Turns a connecting rod's swing into a straight push on a pump's ceramic sleeve. Distances in mm forwards from the wrist pin's axis:

- Wrist pin 12.015 × 22, tight in this part; the rod's eye is 13.6 wide and 20 across.
- Guide bore 27.00, oil-splashed. Stroke 14.5 at up to 1,500 rpm.
- Oil seal for an 18 rod. Its lip sweeps from 19 to 34, and its housing comes as near as 17.7.
- A 0.5 thick ring, 10.2 bore, then the sleeve: 18 outside, with a 10 bore 6 deep. The sleeve's rear face is at 40.
- An M6 screw through the sleeve ends at 38.
- Push 5.1 kN; side force up to 0.68 kN, square to the pin.
- No oil may be trapped ahead of the part.
- 18,000 a year.

One end runs in oil and the other sits near water, so I use stainless 420: turned, milled, hardened and ground.

The crosshead is 26.95 mm across and 26 mm long, with 0.05 mm of play. Flats 23 mm apart let oil and air past. They face along the pin, so the side force still lands on the round faces: 680 N on about 300 mm², or 2.3 MPa.

A 14 mm slot takes the rod's eye. The 11.97 mm cross hole grips the pin in two cheeks of 4.5 mm.

The 18 mm rod runs to 39.5 mm, so the seal's lip never leaves it. A chamfer at its front leads the seal on. The shoulder there takes the sleeve's push at about 36 MPa. A 9.96 mm pilot centres the sleeve, and its M6 thread is 9 mm deep, so the screw engages 7 mm without bottoming.

CAD program (CadQuery, mm):

```python
"""Plunger. The crosshead and its rod, which carries the ceramic sleeve on a pilot."""

import cadquery as cq

WRIST_D = 12
FORK_HOLE = WRIST_D - 0.03
PLUNGER_D, PLUNGER_SHOULDER, CROSSHEAD_D, CROSSHEAD, FORK_W, FORK_DEPTH = 18, 39.5, 27, (-10, 16), 14, 11
PILOT_D = 10
PILOT_END = 45
PILOT_THREAD = 9
CROSSHEAD_FLATS = 23  # let oil and air past, so that none is trapped against the oil seal
PITCH = {2.5: 0.45, 4: 0.7, 5: 0.8, 6: 1, 8: 1.25}


def turned(*points):
    """A solid about Z through (radius, z) points."""
    return cq.Workplane("XZ").polyline(points).close().revolve(360, (0, 0, 0), (0, 1, 0))


def tap_drill(d, pitch):
    return round(round((d - pitch) / 0.05) * 0.05, 2) if d < 14 else (d - pitch) // 0.25 * 0.25


def tapped(d, depth, pitch=None):
    """A thread from z = 0 downwards, drilled three pitches deeper."""
    pitch = pitch or PITCH[d]
    r, floor = tap_drill(d, pitch) / 2, depth + 3 * pitch
    return turned((0, 1), (d / 2, 1), (d / 2, -depth), (r, -depth), (r, -floor), (0, -floor - 0.6 * r))


PLUNGER_LINE = [(CROSSHEAD_D / 2 - 0.025, CROSSHEAD[0]), (CROSSHEAD_D / 2 - 0.025, CROSSHEAD[1] - 0.5), (CROSSHEAD_D / 2 - 0.5, CROSSHEAD[1]),
                (PLUNGER_D / 2, CROSSHEAD[1]), (PLUNGER_D / 2, PLUNGER_SHOULDER - 1.5), (PLUNGER_D / 2 - 0.6, PLUNGER_SHOULDER),
                (PILOT_D / 2 - 0.02, PLUNGER_SHOULDER), (PILOT_D / 2 - 0.02, PILOT_END)]

fork_slot = cq.Workplane("XY", origin=(0, 0, FORK_DEPTH)).rect(2 * CROSSHEAD_D, FORK_W).extrude(-CROSSHEAD_D)
wrist_hole = cq.Workplane("XZ").circle(FORK_HOLE / 2).extrude(CROSSHEAD_D, both=True)

plunger = (
    turned((0, CROSSHEAD[0]), *PLUNGER_LINE, (0, PILOT_END))
    .cut(tapped(6, PILOT_THREAD).translate((0, 0, PILOT_END)))
    .intersect(cq.Workplane("XY").box(2 * CROSSHEAD_D, CROSSHEAD_FLATS, 3 * PILOT_END))
    .cut(fork_slot)
    .cut(wrist_hole)
)

result = plunger
```
